Three plastic beams of a construction toy must be joined at one point by a single piece: two on one side of a seam and one on the other.

Measure from the seam. The beams fill 0.05 to 7.95 and 8.05 to 15.95 mm on the long side, and 0.05 to 7.95 on the short side. Each has a 4.9 mm round hole, opened at both mouths to 6.2 mm over a depth of 0.8. Nothing may stand out past the outer faces.

A child pushes the piece in and pulls it out by hand, many times. The beam on the short side must turn on it stiffly while the frame is being built. It carries about 3 N across. Dry classrooms. We need 200,000 a year.

The piece must snap in, hold, and come out again many times, so its ends have to spring without tiring. Acetal does that, injection moulded in a split cavity with a core from each end.

The shank is 4.8 across and 23.8 long, ending just inside the outer faces. A collar, 5.9 by 1.6, fills the two recesses at the seam and sets the depth. Each end is hollow and slit 2 wide, so that two prongs can close. Their lips open into the last recess on each side. The lip is 0.4 high on the short end but 0.35 on the long one, which has two holes to pass. The lips slope on both sides, so a pull closes the prongs again.

Ribs 4.98 across rub in the 4.9 holes and give the stiff turning. The collar has a flat for the gate, 0.55 inside the recess's wall, which leaves room for the stub.

CAD program (FreeCAD, mm):

```python
"""Long pin."""

import math
import FreeCAD as App
import Part
from FreeCAD import Vector

PITCH = 8
RECESS_DEPTH = 0.8
PIN_D, PIN_BORE = 4.8, 3
COLLAR_D = 5.9
GATE_FLAT = 2.55  # a flat on the collar keeps the gate's stub clear of the beams' recesses
LIP, LIP_AT = 0.4, 7.5  # springs out into the far recess; it has no square ledge, so that fingers pull the kit apart again
LONG_LIP = 0.35  # on the end that has two beams to pass
SLIT_W, SLIT_FROM = 2, 1.2
RIB_D, RIB_W = 4.98, 0.6  # friction ribs


def turned(points, x=0, side=1):
    """Revolves a profile of (radius, z) points, drawn to one side of a vertical axis at x."""
    corners = [Vector(x + side * radius, 0, z) for radius, z in points]
    face = Part.Face(Part.makePolygon(corners + corners[:1]))
    return face.revolve(Vector(x, 0, 0), Vector(0, 0, 1), 360)


def gate_flat():
    """What the flat takes off a pin's collar."""
    return Part.makeBox(2 * COLLAR_D, COLLAR_D - GATE_FLAT, 2 * RECESS_DEPTH, Vector(-COLLAR_D, GATE_FLAT, -RECESS_DEPTH))


def pin_collar():
    """The collar, a ring that ends within the wall of the pin."""
    ring = Part.makeCylinder(COLLAR_D / 2, 2 * RECESS_DEPTH, Vector(0, 0, -RECESS_DEPTH))
    hole = Part.makeCylinder((PIN_D + PIN_BORE) / 4, 2 * RECESS_DEPTH, Vector(0, 0, -RECESS_DEPTH))
    return ring.cut(hole).cut(gate_flat())


def pin_end(length=1, lip=LIP):
    """Half a pin without its collar, from the middle of the collar up through so many beams."""
    last, r = (length - 1) * PITCH, PIN_D / 2
    crest, tip = last + LIP_AT, last + PITCH - 0.1
    end = turned([(0, 0), (r, 0), (r, tip - 0.2), (r - 0.1, tip), (0, tip)])

    # friction ribs
    y = RIB_W / 2
    x = math.sqrt((RIB_D / 2) ** 2 - y ** 2)
    ribs = Part.Face(Part.Wire([
        Part.makeLine(Vector(-x, -y, 0), Vector(x, -y, 0)),
        Part.Arc(Vector(x, -y, 0), Vector(RIB_D / 2, 0, 0), Vector(x, y, 0)).toShape(),
        Part.makeLine(Vector(x, y, 0), Vector(-x, y, 0)),
        Part.Arc(Vector(-x, y, 0), Vector(-RIB_D / 2, 0, 0), Vector(-x, -y, 0)).toShape(),
    ])).extrude(Vector(0, 0, crest - lip - 0.4))
    end = end.fuse(ribs)

    for s in (1, -1):  # each lip is a crescent, so that the closed prongs are round and pass the hole
        profile = [(0, crest - 0.6), (r - 0.6, crest - 0.6), (r, crest), (r - 0.4, tip), (0, tip)]
        end = end.fuse(turned(profile, s * lip, -s))  # the seam lies inside the pin
    end = end.removeSplitter()

    end = end.cut(Part.makeCone(PIN_BORE / 2, PIN_BORE / 2 + 0.1 * length, tip))

    # the slit lets the two prongs close
    w = SLIT_W / 2
    bottom, top = last + SLIT_FROM, last + SLIT_FROM + PITCH
    slit = Part.Face(Part.Wire([
        Part.Arc(Vector(-w, -PITCH, bottom + w), Vector(0, -PITCH, bottom), Vector(w, -PITCH, bottom + w)).toShape(),
        Part.makeLine(Vector(w, -PITCH, bottom + w), Vector(w, -PITCH, top)),
        Part.makeLine(Vector(w, -PITCH, top), Vector(-w, -PITCH, top)),
        Part.makeLine(Vector(-w, -PITCH, top), Vector(-w, -PITCH, bottom + w)),
    ])).extrude(Vector(0, 2 * PITCH, 0))
    return end.cut(slit)


pin = pin_collar().fuse(pin_end(2, LONG_LIP))
pin = pin.fuse(pin_end().mirror(Vector(0, 0, 0), Vector(0, 0, 1)))

result = pin.removeSplitter()
Part.show(result)
```
